A felt wiper, 41 mm across and 2 mm thick, has to be held on the end cap of a ball screw nut, squeezed to 1.7 mm and kept from turning by its four 3 mm rim notches, the first at 68° from a cap screw, anticlockwise as seen from outside. Taking the cap's outer face as datum, a crown 44.8 mm wide at its foot tapers to 41 mm at 0.9 mm up, where the felt rests; four M2.5 × 14 pan head screws on a 50.5 mm circle, with heads 5 mm wide and 2.1 mm high, must still reach 5 mm into a body whose face is 7.8 mm below. The 32 mm screw turns through the middle, the whole must pass a 58 mm bore, a wire shipping clip may rest against the outside, and the yearly quantity is 6,000 in coolant mist.

The screw length settles the rim: 14 − 5 − 7.8 leaves 1.2 mm under the heads. The rim is 56.4 mm across, to pass the bore.

Inside it a 45 mm step rises another 2.3 mm and makes room for the felt. The screw heads end 0.2 mm below its face, so a shipping clip rests on the plate and not on them. The pocket is 2.6 mm deep from the cap's face. Less the 0.9 mm crown, that gives the felt its 1.7 mm.

Four keys, 2.6 mm wide and 1.5 mm high, enter the notches and stop 0.2 mm short of the crown, so they cannot hold the plate off its seat. The 35 mm opening clears the screw by 1.5 mm.

Acetal resists oil and coolant. The rim, step and pocket have draft; the keys, the opening and the screw holes are straight, but at most 1.5 mm long. Nothing is undercut, so it moulds in a simple two-part tool.

The model, in CadQuery:

```python
"""Seal plate."""

from math import acos, degrees, radians, tan
import cadquery as cq

lead = 32
starts = 4
ball_circle = 33.25
return_circle = 47
return_at = 45  # degrees from a cap screw
body_len = 49  # between the shoulders on which the caps sit
screw_count = 4
screw_circle = 50.5
screw_clear_d = 2.7
cap_t = 7.8
mould_draft = 1
mould_r = 0.4
crown_d = 44.8  # at its foot, on the cap's face; the wiper sits on its top
crown_h = 0.9
nose_gap = 0.2  # between the keys and the crown
plate_d = 56.4
plate_t = 1.2
step_d = 45
step_h = 2.3
step_draft = 5
step_root_r = 0.25
plate_bore_d = 35
wiper_d = 41
wiper_t = 2
wiper_room = 0.2
wiper_squeeze = 0.3
key_d = 3  # the wiper's notches; a key in each keeps the wiper timed to the screw
end_z = body_len / 2
swing = degrees(acos(ball_circle / return_circle))
race_turns = 2 - 2 * swing / 360
pickup_at = return_at - swing
pickup_z = race_turns * lead / 2
pickup_h = pickup_z - end_z
seat_z = cap_t + crown_h
wiper_gap = wiper_t - wiper_squeeze
groove_at = pickup_at + 360 * (seat_z + wiper_gap / 2 - pickup_h) / lead  # where a groove of the screw passes through a wiper

slope, top, pocket_r, pocket_h = tan(radians(mould_draft)), plate_t + step_h, wiper_d / 2 + wiper_room, crown_h + wiper_gap
rim, root, step = (plate_d / 2 - slope * plate_t, plate_t), (step_d / 2, plate_t), (step_d / 2 - tan(radians(step_draft)) * step_h, top)

plate = (
    cq.Workplane("XZ")
    .polyline([
        (crown_d / 2 + wiper_room, 0), (plate_d / 2, 0), rim, root, step, (plate_bore_d / 2, top), (plate_bore_d / 2, pocket_h),
        (pocket_r - slope * wiper_gap, pocket_h), (pocket_r, crown_h),
    ])
    .close()
    .revolve(360, (0, 0, 0), (0, 1, 0))
)
for (r, z), radius in ((rim, mould_r), (step, mould_r), (root, step_root_r)):
    plate = (
        plate.edges("%CIRCLE")
        .filter(lambda e: abs(e.radius() - r) < 1e-3 and abs(e.Center().z - z) < 1e-3)
        .fillet(radius)
    )

keys = (
    cq.Workplane("XY", origin=(0, 0, pocket_h))
    .polarArray(wiper_d / 2, groove_at, 360, starts)
    .circle(key_d / 2 - wiper_room)
    .extrude(nose_gap - wiper_gap)
)
screw_holes = (
    cq.Workplane("XY")
    .polarArray(screw_circle / 2, 0, 360, screw_count)
    .circle(screw_clear_d / 2)
    .extrude(top, both=True)
)

result = plate.union(keys).cut(screw_holes)
```
